- Function: keeps rain out of a car-charging socket while its hinged cover is shut.
- Heights are from the flat plastic face it seals on, radii from the socket's axis.
- Carrier: a round rib inside the cover, outside radius 28 mm at its tip and slightly more toward its root. The tip stops 1 mm above the face. The cover's roof is 7.3 mm above it.
- Free ring on the face: from radius 29.4, where the socket's opening ends, to 33.5, where screw washers begin.
- Closing force: magnets pull with 4 N at 83.5 mm from the hinge; the socket's axis is 46 mm from it.
- The cover is opened several times a day, outdoors, -25 to +40 °C.
- Needed: 3,000 a year.

Little force is available, so the seal must be soft. The magnets give 4 x 83.5 / 46, or 7.3 N at the seal. Spread round some 200 mm, that is under 0.04 N per millimetre. A solid ring could hold the cover open, so I use a thin lip that bends. I estimate that it needs about a third of that force, still to be tested.

The lip tapers from 1 mm thick at the band to 0.8 mm near its edge and slants outward from the rib to radius 32.5, which keeps it between the opening and the washers. If it were free, its tip would lie 0.5 mm below the face, so it is always bent when the cover is shut. Water from outside presses it down.

A band 1.4 mm thick and 4 mm high gives the adhesive a broad seat on the rib. EPDM stands weather and stays flexible in frost. Press moulding suits this simple ring, with the flash on the lip's outer edge, away from the sealing face.

The part in build123d (millimetres):

```python
"""Cover seal. A band on the cover's rib, with a lip that the cover's closing force presses onto the flat face.

z = 0 lies 5 mm (BEZEL_H) below that face; z points toward the cover's roof.
"""

from math import radians, sqrt, tan
from build123d import *

DRAFT = 0.6
RIM_Z = 6
BEZEL_H = 5
COVER_RIB_R = 28
COVER_SEAL_Z, COVER_SEAL_TOP, COVER_SEAL_T, COVER_LIP_R, COVER_LIP_T, COVER_LIP_PRESS = 8, 12, 1.4, 32.5, 0.6, 0.5


def lean(length, draft=DRAFT):
    """How far a drafted wall of that length leans."""
    return abs(length) * tan(radians(draft))


tip, slant = BEZEL_H - COVER_LIP_PRESS, COVER_LIP_T * sqrt(2)
low, high = (COVER_RIB_R + lean(z - RIM_Z) + 0.03 for z in (COVER_SEAL_Z, COVER_SEAL_TOP))
with BuildPart() as seal:
    with BuildSketch(Plane.XZ):
        Polygon((low, COVER_SEAL_Z), (COVER_LIP_R - slant, tip), (COVER_LIP_R, tip), (COVER_LIP_R, tip + 0.3), (low + COVER_SEAL_T, COVER_SEAL_Z),
                (low + COVER_SEAL_T - 0.1, COVER_SEAL_TOP), (high, COVER_SEAL_TOP), align=None)
    revolve(axis=Axis.Z)

result = seal.part
```
